- Holds the adjustable screw that stops a microscope's stage before the slide is wound hard into the lens.
- Datum: the front face of the arm's column, and the level top of the focus guide in front of it.
- Guide's top: 29.4 mm wide, reaching 16.5 mm forward. From 8.5 mm onward it is open in the middle, up to 24.2 mm wide, for the moving slide. The arm's walls on either side are level with it, 37 mm overall.
- Limit screw: M3 x 16, vertical, on the centre line 11 mm forward, with a knurled lock nut on top. The slide strikes its tip 5 mm below the guide's top.
- The stage's rear edge rises past, 17 mm forward.
- Load: a coarse knob forced at the stop drives the slide up with about 125 N (estimate).
- In plain view; wiped with 70% ethanol.
- Yearly need: 20,000.

This is a small ledge over the slideway, pushed upward in front of its screws. A flat blank of 3 mm steel sheet is enough: blanked, drilled, tapped and painted.

The outline is 16.5 x 37 mm. It closes the top of the guide from column to front edge, finishes flush with the arm's sides, and stays 0.5 mm short of the passing stage.

The guide's top is unbroken only behind the slide's opening, so the two countersunk M2.5 screws sit there, 4 mm from the column and 20 mm apart. The limit screw's hole is 7 mm in front of them.

The stop pushes that far ahead of them, so at their countersinks the plate sees 125 x 7 / (25.6 x 3² / 6) = 23 MPa. DC01 yields at 140 MPa or more.

Three millimetres also gives the M3 limit screw six turns of thread, and the lock nut a firm face to tighten against.

The model, in build123d:

```python
"""Limit plate. x points forward and z up; the column's front face is at x = -77, the guide's top at z = 158."""

from build123d import *

ARM_FRONT = -60.5
ARM_HALF = 18.5
ARM_STEP = 158
LIMIT_X, LIMIT_SCREWS = -66, [(-73, -10), (-73, 10)]
ADD = Mode.ADD
CUT = Mode.SUBTRACT
DOWN = (0, 0, -1)
COARSE_PITCH = {1.6: 0.35, 2: 0.4, 2.5: 0.45, 3: 0.5, 4: 0.7, 5: 0.8}


def rect(u0, u1, v0, v1, r=0):
    return [(u0, v0, r), (u1, v0, r), (u1, v1, r), (u0, v1, r)]


def outline(corners):
    """A sketch through corners (u, v) or (u, v, radius)."""
    clockwise = sum((b[0] - a[0]) * (b[1] + a[1]) for a, b in zip(corners, [*corners[1:], corners[0]])) > 0
    with BuildSketch() as sketch:
        Polygon(*[c[:2] for c in corners[::-1 if clockwise else 1]], align=None)
        for u, v, *r in corners:
            if r and r[0]:
                fillet(sketch.vertices().sort_by_distance((u, v, 0))[0], r[0])
    return sketch.face()


def pad(shape, start, end, draft=0, on=Plane.XY, mode=ADD, inset=0):
    """Extrudes corners or a face from start to end above a plane; it narrows by draft on the way."""
    face = shape if isinstance(shape, Face) else outline(shape)
    face = on.offset(start).location * (Face(face.outer_wire().offset_2d(-inset)) if inset else face)
    way = on.z_dir * (1 if end > start else -1)
    extrude(face if face.normal_at().dot(way) > 0 else -face, abs(end - start), taper=draft, mode=mode)


def section(profile, on):
    """Corners (diameter, z) or (diameter, z, radius), as a sketch beside the plane's normal."""
    return on.location * Plane.XZ.location * outline([(d / 2, *rest) for d, *rest in profile])


def hole(d, at, along, depth, **more):
    return {"at": [round(v, 3) for v in Vector(at)], "along": list(Vector(along)), "d": d, "depth": depth, **more}


def tapped(m, at, along, depth):
    return hole(round(m - COARSE_PITCH[m], 2), at, along, round(depth + 2 * COARSE_PITCH[m] + 0.3 * m, 1), tap=m, tap_depth=depth)


def drill(holes):
    """Cuts holes; depth runs to the drill's point."""
    tools = []
    for h in holes:
        d, depth = h.get("ream", h["d"]), h["depth"]
        mouth, sink = h.get("tap", d), h.get("countersink")
        top = [(sink, -1), (sink, 0), (mouth, (sink - mouth) / 2)] if sink else [(mouth, -1)]
        thread = [(mouth, h["tap_depth"]), (d, h["tap_depth"])] if "tap" in h else []
        profile = [(0, -1), *top, *thread, (d, depth - (0 if "flat" in h else 0.3 * d)), (0, depth)]
        tools.append(Solid.revolve(section(profile, Plane(h["at"], z_dir=h["along"])), 360, Axis(h["at"], h["along"])))
    add(tools, mode=CUT)


LIMIT_PLATE, LIMIT_T = rect(-77, ARM_FRONT, -ARM_HALF, ARM_HALF, 1.5), 3
LIMIT_HOLES = [tapped(3, (LIMIT_X, 0, ARM_STEP + LIMIT_T), DOWN, 4.5), *[hole(2.7, (x, y, ARM_STEP + LIMIT_T), DOWN, 5, countersink=5.7) for x, y in LIMIT_SCREWS]]

with BuildPart() as plate:
    pad(LIMIT_PLATE, ARM_STEP, ARM_STEP + LIMIT_T)
    drill(LIMIT_HOLES)

result = plate.part
```
